When a breaker is cranked in or out of its cradle, its racking screw pushes or pulls with up to 1.2 kN, and this block passes that thrust to the breaker's frame. The screw has a 12.7 mm journal, with a steel head 21 mm across in front of the block and a 19 mm collar behind, 16.4 mm apart. From the screw's axis, a sheet-steel tray lies 12.5 mm below and takes two upright M5 screws, 11.5 mm to each side and midway between head and collar; a 4 mm frame plate stands 16 to 20 mm to the left, with a fork 16.2 mm wide, also midway between them, that opens downward, its tips 6 mm below the axis and its root 9.5 mm above. It is turned by hand, seldom, with little grease; 2,000 a year.

Steel head and collar rub on this block with little grease, so it is tin bronze, sawn from flat bar, drilled and reamed; it needs no other machining.

It is 16 mm thick, which leaves 0.2 mm at head and collar and 0.1 mm on each side in the fork. The collar's face bears on roughly 127 mm²: 1.2 kN gives about 10 MPa.

The left end reaches 20 mm from the axis, right through the fork. The frame plate takes the thrust there on about 4 x 14.5 mm, 21 MPa. But the screw pushes 18 mm to the side of the plate's middle, so the thin tray has to keep the block from turning: 1.2 kN x 18 mm is 22 N m, or 0.94 kN at each of the two M5 screws, 23 mm apart. On the tray's 2.5 mm sheet that is 75 MPa, which it bears easily. The right end stops 18 mm out, just past its screw.

The bore is reamed to 13 mm, 0.3 mm over the journal, so the screw can tilt a little to find its nut. The block is 21 mm high, 1 mm under the fork's root, with 2 mm of bronze above the bore. The upright 5.5 mm screw holes pass the bore with just over 2 mm between them.

CAD program (build123d, mm):

```python
"""Thrust block. Its left end stands in a fork of the frame plate, which takes the racking thrust.

The screw's axis runs along y at x = 63, z = 38; x points right, y to the rear and z up, and the block's front is at y = 0.
"""

import math
from build123d import *

def about(middle, half):
    return (middle - half, middle + half)


RIGHT = (1, 0, 0)
REAR = (0, 1, 0)
UP = (0, 0, 1)
SIDES = (-1, 1)
ORIGIN = (0, 0)
CLEAR = {3: 3.4, 4: 4.5, 5: 5.5, 6: 6.6, 8: 9}
SHEET_T = 2.5
WALL_X = 43
TRAY_Z = 23
TRAY_TOP = TRAY_Z + SHEET_T
RACK_X = 63
RACK_Z = 38
BLOCK_WIDE = about(RACK_X, 18)
THRUST_Y, THRUST_HIGH, THRUST_BORE, THRUST_SCREWS = (0, 16), 21, 13, [(RACK_X + s * 11.5, 8) for s in SIDES]


def rect(u, v, r=0, at=(ORIGIN,)):
    """A rectangle between the spans u and v, repeated at each shift."""
    with BuildSketch() as sketch:
        with Locations(*[(sum(u) / 2 + du, sum(v) / 2 + dv) for du, dv in at]):
            if r:
                RectangleRounded(abs(u[1] - u[0]), abs(v[1] - v[0]), r)
            else:
                Rectangle(abs(u[1] - u[0]), abs(v[1] - v[0]))
    return sketch.sketch


def discs(d, *centres):
    with BuildSketch() as sketch:
        with Locations(*(centres or [ORIGIN])):
            Circle(d / 2)
    return sketch.sketch


def across(axis, at):
    return {"x": Plane.YZ.offset(at), "y": Plane.XZ.offset(-at), "z": Plane.XY.offset(at)}[axis]


def pad(axis, span, sketch, draft=0, mode=Mode.ADD):
    """Extrudes a sketch along an axis from one end of the span to the other; with draft it narrows on the way."""
    way = Vector({"x": RIGHT, "y": REAR, "z": UP}[axis]) * math.copysign(1, span[1] - span[0])
    faces = [across(axis, span[0]) * face for face in sketch.faces()]
    faces = [face if face.normal_at().dot(way) > 0 else -face for face in faces]
    extrude(faces, amount=abs(span[1] - span[0]), dir=way, taper=draft, mode=mode)


def pocket(axis, span, sketch, draft=0):
    pad(axis, span, sketch, draft, Mode.SUBTRACT)


def holes(axis, span, d, *centres):
    pocket(axis, span, discs(d, *centres))


high = (TRAY_TOP, TRAY_TOP + THRUST_HIGH)
with BuildPart() as block:
    pad("y", THRUST_Y, rect((WALL_X, BLOCK_WIDE[1]), high))
    holes("y", THRUST_Y, THRUST_BORE, (RACK_X, RACK_Z))
    holes("z", high, CLEAR[5], *THRUST_SCREWS)

result = block.part
```
